We need one end stop for two places on a sprung wheel drive, 160 a year. In both it is held by an M6 screw with a 10.5 mm head, and the screw's axis is the datum.

Place one: the end of a 19.9 mm pivot pin. A steel plate with a 21 mm hole swings on that pin, its face 0.5 mm short of the pin's end, and must not come off.

Place two: the lower end of a 10 mm rod. A folded steel seat with a slot of 25 x 11 mm slides along the rod and lands on the stop when the vehicle is lifted. The seat is folded from the swinging plate of place one, so it lands tilted by 4° along the slot, with the slot 5.5 mm off centre lengthwise.

Allow for 200 N along the screw in either place. Nothing may reach further than 14 mm from the screw's axis. The drive runs close to a factory floor, in dust and some damp.

One flat ring can do both jobs if it covers the larger opening. At 26 mm across it overlaps the 21 mm hole by 2.5 mm all round. On the slot it reaches 7.5 mm past each long side, and it stays inside the 14 mm limit. The 6.6 mm hole is the normal clearance for M6.

In both places the ring overhangs the screw's head by 7.75 mm. The tilted seat meets the ring near one edge only, and the plate on the pin may do the same, so one side must take all 200 N. On a section 23.8 mm wide and 3 mm thick, the stress is 6 × 200 × 7.75 / (23.8 × 9) = 43 MPa. Mild steel S235 carries that easily.

A ring without steps is laser cut from 3 mm sheet with no tool. Zinc plating keeps off the damp.

The model, in CadQuery:

```python
"""Stop washer."""

import cadquery as cq

CLEARANCE = {2: 2.4, 2.5: 2.9, 3: 3.4, 4: 4.5, 5: 5.5, 6: 6.6, 8: 9, 10: 11}  # ISO 273

bore = CLEARANCE[6]
outside = 26
z0 = 0
z1 = 3

result = (
    cq.Workplane("XY", origin=(0, 0, z0))
    .circle(outside / 2)
    .circle(bore / 2)
    .extrude(z1 - z0)
)
```
